The small driven wheels of a sewer crawler need a rim, 900 a year, to which a rubber tyre 140 mm across and 46 mm wide is moulded. Counted outward from the robot's middle, the tyre lies from 68 to 114 mm; a fixed bearing boss 44 mm across reaches out to 80.3 mm inside the wheel, and rail screws on the robot's flank end at 63.2 mm. The rim centres on a 26 mm hub whose flange, 42 mm across, bears on it from outside at 96 mm with three M3 countersunk screws on a 32 mm circle. One wheel may carry 550 N and 21 N m, in water and grit.

The bearing boss reaches into the wheel, so the web has to stand outboard of 80.3 mm. I put it from 90 to 96 mm, against the hub's flange, where its 6 mm takes the M3 threads right through. With 21 N m on a 16 mm radius each screw sees 21 / 0.016 / 3 = 440 N, or about 87 MPa in shear.

The seat for the rubber is a plain cylinder 86 mm across. It runs from 67 to 115 mm, 1 mm beyond the tyre at each side, which gives the mould bare metal to close on. The inner edge still clears the rail screws by 3.8 mm.

From the web the wall tapers to 2.5 mm at the inner edge and 3.5 mm at the outer. This saves mass and lets a lathe tool reach in from both ends. The rim is turned from 6061 billet.

The part in CadQuery (millimetres):

```python
"""Small rim."""

import cadquery as cq

WEB_IN = 90
WEB_OUT = 96
HUB_BODY = 26
SMALL_RIM_R = 43
SMALL_IN = 68
SMALL_OUT = 114
SMALL_LIP = 1
HUB_CIRCLE = 32

inner, outer = SMALL_IN - SMALL_LIP, SMALL_OUT + SMALL_LIP

# Half section (r, z), with the bore's chamfer drawn in
section = [
    (HUB_BODY / 2, WEB_IN),
    (38, WEB_IN),
    (40.5, inner),
    (SMALL_RIM_R, inner),
    (SMALL_RIM_R, outer),
    (39.5, outer),
    (34, WEB_OUT),
    (HUB_BODY / 2 + 0.5, WEB_OUT),
    (HUB_BODY / 2, WEB_OUT - 0.5),
]

rim = cq.Workplane("XZ").polyline(section).close().revolve(360, (0, 0), (0, 1))

# Round the corners where the web meets the rim
rim = rim.edges("%CIRCLE").filter(lambda e: 33 < e.radius() < 39).fillet(3)

rim = (
    rim.copyWorkplane(cq.Workplane("XY", origin=(0, 0, WEB_OUT)))
    .polarArray(HUB_CIRCLE / 2, 60, 360, 3)
    .hole(3, WEB_OUT - WEB_IN)  # M3
)

result = rim
```
